- Lines the hollow middle of a robot joint, so that wires pass without touching the fast rotor, and carries the output's angle to a sensor at the far end.
- It turns with the output, at up to 180°/s. The rotor round it has a bore of 18 and turns at 3,030 rpm.
- Datum: the outer face of the output flange. Positions run inward.
- 0 to 8: the flange's hole, 16.5 across. The tube is pressed in from outside and must stop at the datum.
- 13.6 to 16.6: a rubber lip seal for 16 mm, spinning with the rotor.
- 93.4 to 97.4: ball bearing, bore 15.
- 97.4 to 102.4: sensor ring, bore 14.99, pressed on against the bearing.
- At 105 a circuit board begins.
- Through it go four 3 mm wires, one after another, each with a plug of 5 × 4.7 mm.
- Quantity: 36 a year.

The wires want the largest bore and the rotor allows 18 mm outside, so the wall has to be thin. At 16 outside and 13 inside it is 1.5 mm, with 1 mm of air to the rotor. The last plug, 6.9 mm across its corners, still passes beside three wires.

A spinning lip seal would wear a groove in aluminium. I use C45, turned from drawn tube, with the seal track hardened, and both track and seats ground. The track is plunge-ground, since a spiral left by turning would pump grease past the lip.

A collar, 18 across and 1.5 thick, stops the tube at the flange. The seat behind it is 16.52, for 0.02 mm of interference, and tapers down to 16, so the rest slides through the hole freely.

At 92.9 the tube steps down to 15.01. The step locates the bearing's inner ring by way of a flat ring, and the same diameter takes the sensor ring. Only 1 mm of wall is left there, but it carries no drive torque. The tube ends at 102.5, which is 2.5 mm short of the board.

Alone, the step is too low for the bearing. Its chamfer leaves 0.3 mm of flat, and the rounded corner of the bearing's bore takes 0.2 to 0.5 mm. So the step stands 0.5 mm back from the bearing, and I ask the joint's designer for a flat steel ring between them: 15.05 inside, 16.6 outside, 0.5 thick, with sharp edges. It reaches 0.3 mm past even the largest corner. Under this ring the tube has a groove, 0.5 wide and 14.8 across, or the ring would ride on the radius that the grinding wheel leaves at the foot of the step. That leaves 0.9 mm of wall.

The seal's lip must pass the same step when the tube goes in, and can catch and tear on it. A lead-in deep enough for the lip would take the flat that the ring needs. So the tube goes in with a thin sleeve over its end, 15.1 inside and 16.1 outside, which butts against the step. The sleeve's nose reaches past the tube's end and tapers to 14. It is drawn off at the far side, before the ring and the bearing go on.

The wires are held at the board while the tube turns, so they rub on the mouths of the bore. The chamfer of 0.2 mm that the other edges have would be too sharp for them. Both mouths are rounded to 0.5 mm and polished.

The model, in FreeCAD:

```python
"""Large cable tube. The outer face of the output flange, the brief's datum, lies at z = -67; inward is +z."""

import FreeCAD as App
import Part
from FreeCAD import Vector

PRESS = 0.02  # interference of a press fit

STANDOFF = 20
PIN_D = 3
PIN_HEIGHT = 3.5
STAR_T = 2
CODE_RING_T = 4
CLUTCH_SHIM = 0.5  # DIN 988, picked in steps of 0.1 to take up the stack's tolerance, and proved by the torque at which the star slips
TUBE_COLLAR = 1.5
STEP_RING_T, STEP_GROOVE_D = 0.5, 14.8  # a flat ring between the tube's step and its bearing; the groove under it, where the grinding wheel runs out
MOUTH_R = 0.5  # at both ends of the tube's bore, polished: the wires rub there

# strain wave gear, catalogue size 25
plate_t = 8
spline_z = -59
deck_z = 18  # rear face of the motor housing

# cable tube: pressed into the output flange, sealed in the wave generator, and carried in the rotor shaft's end
tube_d, tube_bore, tube_seat = 16, 13, 16.5
tube_bearing_size = (15, 21, 4)
tube_journal = tube_bearing_size[0] + PRESS / 2

# brake, encoders and board
star_z = deck_z + PIN_HEIGHT + PIN_D / 2 - STAR_T
clutch_h = 1.2
shim_z = star_z + STAR_T + clutch_h
clip_t = 1.2  # DIN 471: it backs the shim
code_z = shim_z + CLUTCH_SHIM + clip_t
shaft_top = code_z + CODE_RING_T + 0.5
board_z = deck_z + STANDOFF

end, top = spline_z - plate_t - TUBE_COLLAR, board_z - 2.5
floor, bearing = spline_z - plate_t, shaft_top - tube_bearing_size[2]
collar, seat, shoulder = tube_d + 2, tube_seat + PRESS, bearing - STEP_RING_T

FINE_LEAD_IN = 0.2  # on thin walls

# half section of (radius, z) points
section = [
    (tube_bore / 2, end),
    (collar / 2 - FINE_LEAD_IN, end),
    (collar / 2, end + FINE_LEAD_IN),
    (collar / 2, floor - FINE_LEAD_IN),
    (collar / 2 - FINE_LEAD_IN, floor),
    (seat / 2, floor),
    (seat / 2, spline_z - 0.5),
    (tube_d / 2, spline_z + 0.5),
    (tube_d / 2, shoulder - FINE_LEAD_IN),
    (tube_d / 2 - FINE_LEAD_IN, shoulder),
    (STEP_GROOVE_D / 2, shoulder),
    (STEP_GROOVE_D / 2, bearing),
    (tube_journal / 2, bearing),
    (tube_journal / 2, top - FINE_LEAD_IN),
    (tube_journal / 2 - FINE_LEAD_IN, top),
    (tube_bore / 2, top),
]
profile = Part.Face(Part.makePolygon([Vector(r, 0, z) for r, z in section + section[:1]]))
tube = Part.makeSolid(profile.revolve(Vector(0, 0, 0), Vector(0, 0, 1), 360))

# the smallest circles are the bore's mouths
mouths = [e for e in tube.Edges if isinstance(e.Curve, Part.Circle) and abs(e.Curve.Radius - tube_bore / 2) < 1e-4]
tube = tube.makeFillet(MOUTH_R, mouths)

result = tube
Part.show(result)
```
